- Swivel pin of a small trailing caster under a floor robot's nose. It is fast in the fork and turns in the chassis.
- Heights are from the floor. The nylon fork has a 3.96 mm bore from 21.3 to 27.5.
- The plastic chassis has a bore that narrows from 4.4 mm at 28 to 4.1 at 42, then a 3 mm hole up to its top face at 44.
- The fork must not rub on the chassis at 28, and must stay in when the robot is lifted.
- The wheel touches the floor 8 mm behind the swivel axis.
- Worst load: the whole loaded robot set down on the caster, 31 N. Normal load: about 4 N.
- Hair, dust and mop water get in.
- Yearly need: 100,000.

The fork hangs half a millimetre below the chassis, so the stem itself has to carry the load upward. I step it: a 4 mm shank runs up to 42 mm, and a 2.85 mm tail goes on through the 3 mm hole. The shoulder between them bears on a ring from 3.0 to 3.8 mm, 4.3 mm² in area: 31 / 4.3 = 7 MPa at worst, 1 MPa in normal use.

With 31 N acting 8 mm off the axis, the shank bends by 248 N mm. Over 6.3 mm³ that is 40 MPa, easy for C10C steel.

A 6 mm head under the fork stops it from sliding down. A knurl passes the load from fork to shank. Above the chassis a 2.3 mm groove takes a snap clip that holds the caster in. Its standard asks for 3 mm of shaft, so its hold is to be tested.

Head, shank and tail are all round steps on one wire, so at this volume the stem is cold-headed. Heading cannot form the groove or the knurl: the knurl is rolled and the groove cut afterwards. Then the stem is nickel-plated against mop water.

CAD program (OpenSCAD, mm):

```openscad
// Caster stem.

$fn = 96;

FORK_Z = 21.3;
CASTER_TOP_Z = 44;
STEM_D = 4;
STEM_TAIL = 2.85;
STEM_SHOULDER_Z = 42;  // the load bears on the small shoulder of the stem's tail

STEM_GROOVE = [2.3, CASTER_TOP_Z + 0.2, CASTER_TOP_Z + 0.85];  // for a DIN 6799 clip: diameter, bottom, top

// The fork's seat is knurled; the knurl is not drawn
module stem_profile() {
    r = STEM_D / 2;
    tail = STEM_TAIL / 2;
    groove_r = STEM_GROOVE[0] / 2;
    z0 = STEM_GROOVE[1];
    z1 = STEM_GROOVE[2];
    top = CASTER_TOP_Z + 2.2;

    polygon([
        [0, FORK_Z - 1.2],
        [2.7, FORK_Z - 1.2],
        [3, FORK_Z - 0.9],
        [3, FORK_Z],
        [r, FORK_Z],
        [r, STEM_SHOULDER_Z - 0.3],
        [r - 0.1, STEM_SHOULDER_Z],
        [tail, STEM_SHOULDER_Z],
        [tail, z0],
        [groove_r, z0],
        [groove_r, z1],
        [tail, z1],
        [tail, top - 0.3],
        [tail - 0.3, top],
        [0, top]
    ]);
}

rotate_extrude()
    stem_profile();
```
